The post of an engine hoist stands on a member that joins the two legs of the base. Needed: 2,000 a year. The datum is the middle of this member.

- The legs are 80 mm square tubes, each splayed 8° so that they open towards the front. Their inner faces are 455 mm apart on the member's centre line, and their own centre lines 536 mm apart. The member is welded between them.
- The post's foot plate, 84 x 200 mm, lies flat on top. The post presses down with 70 kN, mostly through two side walls 32 mm either side of the middle.
- Two M16 bolts, 78 mm either side of the middle, pass vertically through foot plate and member.
- A static load of 150% may leave no set.
- The hoist works in garages, among oil and damp.

I treat the member as a beam held at the legs' centre lines, 268 mm either side. Half the load acts at each wall of the post, so the bending moment is 35 kN x 236 mm. An 80 x 80 x 6 mm tube has a section modulus of 38.1 cm³, which gives 217 MPa.

The bolt holes need their own check. There the modulus drops to 31.1 cm³, but so does the moment: 35 kN x 190 mm gives 214 MPa. Both stay under the 237 MPa that S355 allows for no set at 150%.

The tube is as deep as the legs, so the tops lie level. Both ends are sawn at 8°, in opposite directions, to fit the splay. The two 17 mm holes run through top and bottom, so ordinary through bolts with nuts underneath will do. The tube is powder coated after welding.

The part in OpenSCAD (millimetres):

```openscad
// Cross tube. The origin is the centre of one end, and the brief's datum is at x = CROSS_LEN / 2; the front faces -y.

$fn = 96;

BASE_TUBE = 80;
BASE_WALL = 6;
CORNER = [[3, 6], [4, 8], [5, 9], [6, 10]];     // outer corner radius for each wall
BASE_HALF = BASE_TUBE / 2;
CLEAR = [[6, 6.6], [8, 9], [16, 17]];           // bolt holes
SPLAY = 8;
LEG_Y = 222;
CROSS_X = 368;
CROSS_LEN = 2 * (LEG_Y + (CROSS_X - BASE_HALF) * tan(SPLAY) - BASE_HALF / cos(SPLAY));
FOOT_BOLT_Y = 78;
SIDES = [-1, 1];

module rounded_square(size, r) {
    offset(r = r) offset(delta = -r) square(size, center = true);
}

// Square tube along x from 0, with its ends mitred about z.
module box_tube(size, wall, length, start = 0, end = 0) {
    long = length + 2 * size;
    inside = size - 2 * wall;
    corner = lookup(wall, CORNER);

    intersection() {
        translate([length / 2, 0, 0])
            rotate([90, 0, 90])
                linear_extrude(height = long, center = true)
                    difference() {
                        rounded_square(size, corner);
                        rounded_square(inside, corner - wall);
                    }

        // mitres
        linear_extrude(height = 2 * size, center = true)
            polygon([
                [-size * tan(start), -size],
                [length - size * tan(end), -size],
                [length + size * tan(end), size],
                [size * tan(start), size],
            ]);
    }
}

module bolt_holes() {
    for (s = SIDES)
        translate([CROSS_LEN / 2 + s * FOOT_BOLT_Y, 0, 0])
            cylinder(h = 2 * BASE_TUBE, d = lookup(16, CLEAR), center = true);
}

difference() {
    box_tube(BASE_TUBE, BASE_WALL, CROSS_LEN, SPLAY, -SPLAY);
    bolt_holes();
}
```
